- Carries the name on the front of a cabinet filter fan.
- Sits at mid-width on the cover's top border, a smooth flat band 20.5 mm high with a 0.8 mm chamfer along its top edge; the wall there is 2.5 mm thick.
- Two holes of 2.2 mm, 24 mm apart, 12.5 mm below the cover's top edge.
- Behind each hole is a pocket 5.2 mm across and 1.3 mm deep, measured from the cover's back. Whatever holds the badge must stay inside it.
- No more than 2.5 mm proud of the cover.
- Must survive hosing and wiping, and not come off from outside.
- 20,000 a year.

Glue on a face that gets hosed is a poor bet, and the two holes invite something better. I mould the plaque with two 2 mm pegs and hot-stake them behind the cover. The heads come out 4 mm across and 0.8 mm high, so they clear the pocket by 0.5 mm in depth and 0.6 mm all round. Each peg is moulded 5.7 mm long: 2.5 mm for the wall, and 3.2 mm that holds just the head's volume.

PC-ABS V0 stakes well and injection moulding forms plaque and pegs in one shot, parted at the flat back. The plaque is a trapezoid, 41 mm wide at its foot and 14 mm high, with its top 5.5 mm below the cover's edge and its foot 1 mm above the border's lower end. It is 1.5 mm thick with a raised field of 29 × 9 mm, 0.4 mm high, and on that the name in raised letters 0.3 mm high, so it stands 2.2 mm proud. The brief names only a filter fan, so the letters read FILTER FAN. If the lead engineer wants a maker's name there instead, only NAME changes, before the mould is cut.

The plaque's place on the border keeps it from being prised off from outside. With its top flush with the cover's edge, it would overhang the chamfer by 0.8 mm, and the pegs would sit only 1.5 mm above its foot, so a nail or blade under the top edge would pull on them with 14 / 1.5 = 9.3 times its own force. About 37 N there would tear both pegs (6.3 mm² at 55 MPa). So I set the plaque's middle level with the holes (BADGE_Y = 147.5). The flat face backs it all round, with 1 mm to spare below its foot. The pegs sit at mid-height, where a blade forced under the top or foot pulls with only 14 / 7 = 2 times its own force and needs about 173 N to tear them.

The part in build123d (millimetres):

```python
"""Badge. As staked; with head = PEG_D, as moulded.

The origin is the middle of the plaque's back, 12.5 mm below the cover's top edge.
y is up and z runs to the rear, so the front faces -z.
PEG_Y and BADGE_Y are counted up from the cover's middle.
"""

from build123d import *

WALL = 2.5
UP, DOWN = (Align.CENTER, Align.CENTER, Align.MIN), (Align.CENTER, Align.CENTER, Align.MAX)
FACE = 320
BADGE_W, BADGE_H, BADGE_T, BADGE_FIELD = 41, 14, 1.5, (29, 9)
BADGE_Y = FACE / 2 - 12.5  # level with the pegs, where the cover's flat face backs it all round
NAME, NAME_SIZE, NAME_T = "FILTER FAN", 4, 0.3  # raised letters on the field
PEG_D, PEG_Y, PEG_PITCH, HEAD_D, HEAD_T = 2, 147.5, 24, 4, 0.8  # hot-staked behind the cover


def at(z):
    return Plane.XY.offset(z)


head = HEAD_D

with BuildPart() as badge:
    with BuildSketch():
        Trapezoid(BADGE_W, BADGE_H, 78)
    extrude(amount=-BADGE_T, taper=3)
    with BuildSketch(at(-BADGE_T)):
        Rectangle(*BADGE_FIELD)
    extrude(amount=-0.4)
    with BuildSketch(Plane((0, 0, -BADGE_T - 0.4), (-1, 0, 0), (0, 0, -1))):  # to be read from the front
        Text(NAME, NAME_SIZE, font_style=FontStyle.BOLD)
    extrude(amount=NAME_T)
    with Locations((0, PEG_Y - BADGE_Y, WALL)), GridLocations(PEG_PITCH, 0, 2, 1):
        Cylinder(PEG_D / 2, WALL, align=DOWN)
        Cylinder(head / 2, HEAD_T * (HEAD_D / head) ** 2, align=UP)

result = badge.part
```
